The electronics on top of our spraying drone need a cover against rain, sun and chemical mist. We build 1000 a year.

Take the centre of the cover's rim as datum, z up. The housing below has the outline (±50, ±185), (±136, ±99), (±124, 0), with 10 mm corner radii. Its top lies at z -1.4, with a 2 mm foam strip round the edge, to be squeezed into that gap. M3 threads stand ready at (±107, ±107). The housing is glass-filled nylon, so expect the two parts to differ by about 0.3% in length.

Underneath, a 53 x 64 mm autopilot reaches z 17 in the middle, and leads at x ±33 loop up to z 29. Two aerials with M6 bulkhead fittings go through the front at x ±41, z 6.5. The van's shelf allows 98 mm above the rim. It carries only wind and handling.

Sun and mist decide the material: ASA keeps its colour and toughness outdoors without paint. Injection moulding gives the whole shell in one shot, parted at the rim.

The wall is 2 mm. An arched spine, 56 mm high at its middle, clears the lead loops and stiffens the roof, and faceted shoulders fall from it to the edge. The skirt follows the housing's outline and leans in by 6°, so it leaves the mould easily. Inside, the shoulders are smoothly curved rather than faceted.

Each screw sits in a well with a 2 mm floor. The well's foot reaches the housing, so tightening the screw can't crush the foam beyond its 1.4 mm gap. The far screws are 303 mm apart, and 0.3% of that is 0.9 mm, or 0.45 at each end. Holes of 4 mm round M3 leave 0.5 mm all round, which covers it. But the wells stand open to the sky inside the foam ring, and a bare 5.7 mm button head that sits 0.45 mm off centre overlaps the hole's edge by only 0.4 mm, so water could seep past it to the electronics. Each head therefore presses on a steel washer, 7 mm across and 1 mm thick, with its rubber face down, which overlaps the edge by about 1 mm even then. Off centre, the washer reaches 3.95 mm from the well's middle, so the wells are 8.5 mm across, which leaves it 0.3 mm. Through washer and floor, M3 x 8 screws still reach 5 mm into the housing. The two 6.5 mm aerial holes are drilled afterwards, square to the leaning skirt.

CAD program (CadQuery, mm):

```python
"""Canopy."""

import math
import cadquery as cq

SIDES = (1, -1)
CORNERS = ((1, 1), (-1, 1), (-1, -1), (1, -1))
DRAFT = 1
DRILL_POINT = 118
PLAN = ((50, -185), (136, -99), (124, 0), (136, 99), (50, 185))
PLAN_R = 10
NOSE_Y = PLAN[-1][1]
CANOPY_SCREW = 107
SEAL_GAP = 1.4
CANOPY_WALL, CANOPY_DRAFT = 2, 6
ROOF = ((-190, 13, 72, 11, 8), (-140, 24, 88, 19, 8), (-42, 37, 114, 25, 9), (-28, 46, 118, 27, 12), (60, 37, 112, 22, 10), (190, 8, 70, 7, 6))
ROOF_INNER, ROOF_SPAN = 50, 142
SPINE = ((-190, 47, 17), (-125, 53, 37), (-60, 59, 51), (0, 61, 56), (60, 59, 52), (125, 53, 36), (190, 46, 12))  # y, half width, height
SPINE_CROWN, SPINE_FLANK, SPINE_R = 3, 25, 6
CANOPY_COVE, FACET_STEPS = 1.2, 6  # the radius of inside corners, and the points of the smooth underside in each facet
CANOPY_HOLE = 4  # round M3: canopy and body differ by up to 0.95 between the far screws
WELL_D, WELL_FLOOR = 8.5, 2  # screw wells, with room for a sealing washer 7 across
AERIAL_X = 41
AERIAL_Z = 6.5
AERIAL_HOLE = 6.5


def tan(angle):
    return math.tan(math.radians(angle))


def four(x, y):
    return [(i * x, j * y) for i, j in CORNERS]


def mirrored(half):
    return [*half, *((-x, y) for x, y in reversed(half) if x)]


def pegs(points, z, d, length):
    """Round bosses or cored holes that are d across at z and widen upwards."""
    cone = cq.Solid.makeCone(d / 2, d / 2 + length * tan(DRAFT), length)
    return cq.Workplane(origin=(0, 0, z)).pushPoints(points).eachpoint(lambda place: cone.moved(place), True)


def is_ridge(edge, part, angle):
    """Whether two faces meet at an outside corner of more than that angle."""
    middle = edge.positionAt(0.5)
    normals = [face.normalAt(middle) for face in edge.ancestors(part, "Face").Faces()]
    first, last = normals[0], normals[-1]
    if math.degrees(first.getAngle(last)) <= angle:
        return False
    return not part.isInside(middle + (first - last) * 0.02)


def spine_section(y, half, height, wall):
    top, foot = height - wall, -10
    half -= wall * tan(45 - SPINE_FLANK / 2) + SPINE_R / 2
    shoulder, base = top - SPINE_CROWN, half + (top - SPINE_CROWN - foot) * tan(SPINE_FLANK)
    section = (
        cq.Workplane()
        .moveTo(half, shoulder)
        .threePointArc((0, top), (-half, shoulder))
        .lineTo(-base, foot)
        .lineTo(base, foot)
        .close()
    )
    rounded = section.val().fillet2D(SPINE_R - wall, section.vertices(">Y").vals())
    return rounded.moved(cq.Plane.named("XZ", (0, y, 0)).location)


def roof_section(y, inner, x, crease, edge, wall):
    """Facets outside; inside, one smooth curve follows them."""
    foot, facets = (ROOF_SPAN, -5), [(ROOF_SPAN, edge - wall), (x, crease - wall), (ROOF_INNER, inner - wall)]
    section = cq.Workplane("XZ", origin=(0, y, 0))
    if not wall:
        return section.polyline(mirrored([foot, *facets])).close().val()
    corners = [cq.Vector(*point) for point in mirrored([*facets, (0, inner - wall)])]
    points = [a + (b - a) * ((k + 0.5) / FACET_STEPS) for a, b in zip(corners, corners[1:]) for k in range(FACET_STEPS)]
    return (
        section.spline(points, parameters=list(range(len(points))))
        .lineTo(-foot[0], foot[1])
        .lineTo(*foot)
        .close()
        .val()
    )


def canopy_hull(wall=0):
    """Faceted shoulders and an arched spine over a drafted skirt; with wall, the room under them."""
    roof = cq.Solid.makeLoft([roof_section(*row, wall) for row in ROOF], True)
    spine = cq.Solid.makeLoft([spine_section(*row, wall) for row in SPINE])
    plan = cq.Workplane().polyline(mirrored(PLAN)).close()
    if wall:
        plan = plan.offset2D(-wall, "intersection")
    rounded = plan.val().fillet2D(PLAN_R - wall, plan.val().Vertices())
    skirt = cq.Solid.extrudeLinear(rounded, [], cq.Vector(0, 0, 60), CANOPY_DRAFT)
    return cq.Workplane(obj=roof).union(cq.Workplane(obj=spine)).intersect(cq.Workplane(obj=skirt))


def canopy_blank():
    wells = four(CANOPY_SCREW, CANOPY_SCREW)
    room = canopy_hull(CANOPY_WALL).cut(pegs(wells, -SEAL_GAP, WELL_D + 3, 40))
    solid = room.solids().val()
    coves = [edge for edge in solid.Edges() if edge.Center().z > CANOPY_COVE and is_ridge(edge, solid, 40)]
    room = room.newObject(coves).fillet(CANOPY_COVE)
    return (
        canopy_hull()
        .cut(room)
        .union(pegs(wells, -SEAL_GAP, WELL_D + 3, SEAL_GAP))
        .cut(pegs(wells, WELL_FLOOR - SEAL_GAP, WELL_D, 40))
        .cut(cq.Workplane(origin=(0, 0, -SEAL_GAP)).pushPoints(wells).circle(CANOPY_HOLE / 2).extrude(WELL_FLOOR))
    )


def aerial_drill(side):
    """A drill square to the nose: depth is that of the full diameter, and the drill's point follows."""
    radius, depth = AERIAL_HOLE / 2, CANOPY_WALL + 1
    lean = math.radians(CANOPY_DRAFT)
    place = cq.Plane(
        origin=(side * AERIAL_X, -NOSE_Y + AERIAL_Z * tan(CANOPY_DRAFT), AERIAL_Z),
        xDir=(1, 0, 0),
        normal=(0, math.sin(lean), math.cos(lean)),
    )
    return (
        cq.Workplane(place)
        .polyline([(0, 0), (radius, 0), (radius, depth), (0, depth + radius / tan(DRILL_POINT / 2))])
        .close()
        .revolve(360, (0, 0), (0, 1))
    )


piece = canopy_blank()
for side in SIDES:
    piece = piece.cut(aerial_drill(side))

result = piece
```
